In a pool robot, a pair of these arms holds the middle of a 12 mm roller axle under the hull. Taking the axle's centre as datum, the arm is welded to a bush of 16 mm outside diameter there, and to the face of a plate 30 mm wide whose middle lies 28.4 mm inboard and 56.7 mm up, sloping at 49 degrees from level; a 10 mm tie tube butts against its flat side 19 mm inboard and 47 mm up. The rollers' end discs turn 13 mm to either side of the fork's middle, and both arms must stand between them. If the robot rests on one fork when it is dragged over the pool's edge, each arm takes 100 N upward. Plan for 8,000 a year in chlorinated water.

A flat arm that is welded to three neighbours in pool water is a job for laser-cut 316; the outline costs nothing extra and no die is needed. A thickness of 2 mm lets two arms and the gap between them fit well inside the 26 mm between the discs.

The foot is 26 mm long and stops 2 mm short of each edge of the plate, which leaves room for the weld. At the foot the load acts 28.4 mm to the side: 100 × 28.4 ÷ (2 × 26² ÷ 6) = 13 MPa, so strength is no concern in the arm's own plane. Sideways it is thin, and there the tie tube and the bush make the pair act together.

From the foot the arm runs almost parallel, 24 mm wide at the axle, into a round eye of 28 mm. The hole is 16.2 mm, so that the bush slips in for welding and has 5.9 mm of metal round it.

The part in build123d (millimetres):

```python
"""Fork arm. Drawn in y and z about the rear axle."""

from math import atan2, degrees
from build123d import *

SKIRT_Y = 158
KNEE = (113, 72)
SHOULDER_Z = 124
TUB_SLOPE = degrees(atan2(SHOULDER_Z - KNEE[1], SKIRT_Y - KNEE[0]))
AXLE_Y = 175
AXLE_Z = 51
FORK_T = 2
FORK_EYE_D = 28
FORK_BUSH_D = 16
FORK_PLATE = (120, 30, 2)
FORK_UP = 49


def outline(points, radius=0):
    with BuildSketch() as sketch:
        Polygon(*points, align=None)
        if radius:
            fillet(sketch.vertices(), radius)
    return sketch.face() if sketch.face().normal_at().Z > 0 else -sketch.face()


def on_slope(x, end, height=0):
    """A place on the tub's sloping wall, level with the fork, with Z pointing out of it."""
    return Pos(x, end * KNEE[0], KNEE[1]) * Rot(Z=90 - 90 * end) * Rot(X=TUB_SLOPE) * Pos(Y=FORK_UP) * Rot(X=180) * Pos(Z=height)


ENDS = (1, -1)  # rear, front

foot = [(on_slope(0, 1, FORK_PLATE[2]) * Pos(Y=side * (FORK_PLATE[1] / 2 - 2))).position for side in ENDS]
foot = [(p.Y - AXLE_Y, p.Z - AXLE_Z) for p in foot]
out = Vector(-(foot[0][1] + foot[1][1]), foot[0][0] + foot[1][0]).normalized() * (FORK_EYE_D / 2 - 2)
with BuildPart() as part:
    with BuildSketch():
        add(outline([foot[0], foot[1], (-out.X, -out.Y), (out.X, out.Y)]))
        Circle(FORK_EYE_D / 2)
        Circle(FORK_BUSH_D / 2 + 0.1, mode=Mode.SUBTRACT)
    extrude(amount=FORK_T)

result = part.part
```
